Rim and frame of a pedestal's lift-off top, black, one a year. Heights count down from its upper face; bearings anticlockwise from +X.

It rests at 18 on six posts at radius 122: 30°, 80°, 150°, 210°, 270°, 330°. Their 10 mm pins rise 13 into it, grooved at height 9 for M3 set screws, which must be out of sight yet reachable from outside.

The wall below is 297 across, its edge at 12; a disc of 267 bore lies inside it from 13 to 19.

A 227 plate and a 230 acrylic panel, 3 thick each, lie in the ring, the panel 2 proud. The plate takes 3 mm screws at radius 109 (30° and every 60°), the panel M3 studs at radius 107 (20° and every 60°). Controls below reach to radius 99. Warm air must leave at the back, 90°. A visitor may lean on the edge with 300 N.

Plywood 18 thick takes this shape from a router in two setups, apart from six holes drilled from the side, and holds wood screws. The bore is 200, just clear of the controls. A rebate 231.5 across and 4 deep leaves the panel 2 proud, with 0.75 round it for the acrylic's growth.

The rim is 300 across and only 6 thick. Below it a 285 neck forms a 6 mm shadow gap above the wall, and the set screws go in there, unseen. Wood wouldn't hold their thread, so each has a nut in a slot cut from below. The rim overhangs the neck by 7.5, so a leaning hand hardly bends it.

Under the neck the ring is 264 across and drops into the 267 bore. The pins' holes are 10.4 wide and 13.5 deep, so the ring rests on the posts' shoulders. Two channels, 20 wide and 10 high, at 60° and 120°, let warm air out through the gap at the back.

CAD program (CadQuery, mm):

```python
"""Top ring. Its face on z = 0: rim, neck behind the shadow gap, and a hub that stands on the posts. It lifts off with all the controls."""

import cadquery as cq

TOP = 610  # floor to the top ring's face
RING_D, RING_RIM, SHADOW_GAP = 300, 6, 6
PANEL_D = 230
PANEL_T = 3
PANEL_PROUD = 2
TOP_FORMER_BORE = 267
POST_R = 122
LEAD = 0.5
PIN_D = 10
PIN_L = 13
POST_BEARINGS, CONSOLE_CLOCK = (0, 60, 120, 180, 240, 310), 30  # the odd post lets the top go on one way only
RING_T, RING_NECK_D, RING_BORE, PLAY = 18, 285, 200, 0.2
RING_VENTS, RING_VENT_W, RING_VENT_H = (60, 120), 20, 10  # warm air leaves through the shadow gap at the back
TOP_SCREW_HOLE = 3.2
NUT_R = 136
NUT_SLOT_L = 9
NUT_SLOT_W = 2.6
M3_FLATS = 5.5
PLATE_T = 3
DECK_PLAY = 1.5
SUB_SCREW_R = 109
WOOD_PILOT = 2
WOOD_DEPTH = 10
PANEL_PLAY = 0.75  # the acrylic grows 0.16 a side in 20 K
PANEL_STUDS = 6
PANEL_STUD_R = 107
PANEL_STUD_CLOCK = 20
PANEL_STUD_HOLE = 4
PANEL_TOP = TOP + PANEL_PROUD
SUB_Z = PANEL_TOP - PANEL_T - PLATE_T  # the subplate's underside
TOP_SCREW_DROP = RING_RIM + SHADOW_GAP / 2

POSTS, CONSOLE_BEARINGS = len(POST_BEARINGS), [CONSOLE_CLOCK - a for a in POST_BEARINGS]  # the list counts clockwise from 30 degrees: 30, 330, 270, 210, 150 and 80

neck, ledge = -RING_RIM - SHADOW_GAP, SUB_Z - TOP
hub_r = TOP_FORMER_BORE / 2 - DECK_PLAY
rebate_r = PANEL_D / 2 + PANEL_PLAY

ring = (
    cq.Workplane("XZ")
    .polyline([
        (RING_BORE / 2, -RING_T),
        (hub_r - 2 * LEAD, -RING_T),
        (hub_r, -RING_T + 2 * LEAD),
        (hub_r, neck),
        (RING_NECK_D / 2, neck),
        (RING_NECK_D / 2, -RING_RIM),
        (RING_D / 2, -RING_RIM),
        (RING_D / 2, -LEAD),
        (RING_D / 2 - LEAD, 0),
        (rebate_r, 0),  # rebate for subplate and panel
        (rebate_r, ledge),
        (RING_BORE / 2, ledge),
    ])
    .close()
    .revolve(360, (0, 0, 0), (0, 1, 0))
)

stud_holes = (
    cq.Workplane("XY")
    .polarArray(PANEL_STUD_R, PANEL_STUD_CLOCK, 360, PANEL_STUDS)
    .circle(PANEL_STUD_HOLE / 2)
    .extrude(-RING_T)
)
sub_screw_pilots = (
    cq.Workplane("XY", origin=(0, 0, ledge))
    .polarArray(SUB_SCREW_R, CONSOLE_CLOCK, 360, POSTS)
    .circle(WOOD_PILOT / 2)
    .extrude(-WOOD_DEPTH)
)
ring = ring.cut(stud_holes).cut(sub_screw_pilots)

pin_hole = (
    cq.Workplane("XY", origin=(POST_R, 0, -RING_T))
    .circle(PIN_D / 2 + PLAY)
    .extrude(PIN_L + LEAD)
)
top_screw_hole = (
    cq.Workplane("YZ", origin=(POST_R, 0, -TOP_SCREW_DROP))
    .circle(TOP_SCREW_HOLE / 2)
    .extrude(RING_NECK_D / 2 - POST_R)
)
nut_slot = (  # slots for the nuts
    cq.Workplane("XY", origin=(NUT_R - NUT_SLOT_W / 2, 0, neck))
    .rect(NUT_SLOT_W, NUT_SLOT_L)
    .extrude((SHADOW_GAP + M3_FLATS) / 2)
    .edges("|Z")
    .fillet(1)
)
for a in CONSOLE_BEARINGS:
    for tool in (pin_hole, top_screw_hole, nut_slot):
        ring = ring.cut(tool.rotate((0, 0, 0), (0, 0, 1), a))

vent = (
    cq.Workplane("XY", origin=(RING_D / 3, 0, -RING_T))
    .box(RING_D / 2, RING_VENT_W, RING_VENT_H, centered=(True, True, False))
)
for a in RING_VENTS:
    ring = ring.cut(vent.rotate((0, 0, 0), (0, 0, 1), a))

result = ring
```
